A sloping steel box beam, 508 mm wide, comes down at 31.5° onto a robot's frame. There it lands on a flat shoe, 340 mm along the beam and 680 mm across, parallel to the beam's underside. Design the foot under the beam that joins the two.

From its centre, the shoe has M20 threads 115 mm up and down the slope, 300 mm to each side. Two fixed 20 mm dowel pins stand between them, 300 mm to each side, and rise 24.6 mm above the shoe. As the beam is lowered by crane, the pins must catch it and hold it until it is bolted. In work the joint takes about 22 kN along the slope. Four a year.

The bolts must be reached beside the beam, so the foot is a plate wider than the beam. I cut it from 19 mm S355, the same 340 × 680 mm as the shoe, and weld it under the box. It stands out 86 mm on each side, and the M20 heads have room for a socket beside the beam's wall.

The pin holes are 20.5 mm. Half a millimetre of play lets a hanging beam drop onto both pins, and still stops it from sliding. If the pins alone took 22 kN, each would press on the plate with 11,000 / (20 × 19) = 29 MPa. With the bolts tight, friction carries that load.

The bolt holes are 22 mm, so the pins and not the bolts find the place. All holes are made after welding, because the welds pull the plate. The corners are rounded to 20 mm.

The part in build123d (millimetres):

```python
"""Lower saddle."""

from functools import cache
from build123d import *

def corners(dx, dy, x=0, y=0):
    """Four points, dx and dy to each side of x, y."""
    return [(x + i * dx, y + j * dy) for i in (-1, 1) for j in (-1, 1)]


T19 = 19.05
CLEAR = {3: 3.4, 4: 4.5, 5: 5.5, 6: 6.6, 8: 9, 10: 11, 12: 13.5, 16: 17.5, 20: 22}
SHOE_LENGTH = 340
SHOE_HALF = 340
SHOE_SCREWS = corners(115, 300)
SHOE_DOWELS, SHOE_DOWEL_D = [(0, -300), (0, 300)], 20  # they hold the beam on the slope until it is bolted
DOWN = (Align.CENTER, Align.CENTER, Align.MAX)
CUT = Mode.SUBTRACT


def top(z):
    return Plane.XY.offset(z)


def spots(on, points):
    place = on.location if isinstance(on, Plane) else on
    return [place * Pos(x, y, 0) for x, y in points]


def holes(on, points, d, depth):
    with Locations(*spots(on, points)):
        Cylinder(d / 2, depth, align=DOWN, mode=CUT)


def outline(*points, radius=0, on=Plane.XY):
    with BuildSketch(on) as sketch:
        Polygon(*points, align=None)
        if radius:
            fillet(sketch.vertices(), radius)
    return sketch.sketch


def rounded_rectangle(x0, x1, y0, y1, radius, on=Plane.XY):
    return outline((x0, y0), (x1, y0), (x1, y1), (x0, y1), radius=radius, on=on)


@cache
def make_lower_saddle():
    with BuildPart() as plate:
        extrude(rounded_rectangle(-SHOE_LENGTH / 2, SHOE_LENGTH / 2, -SHOE_HALF, SHOE_HALF, 20), T19)
        holes(top(T19), SHOE_SCREWS, CLEAR[20], T19)
        holes(top(T19), SHOE_DOWELS, SHOE_DOWEL_D + 0.5, T19)
    return plate.part


result = make_lower_saddle()
```
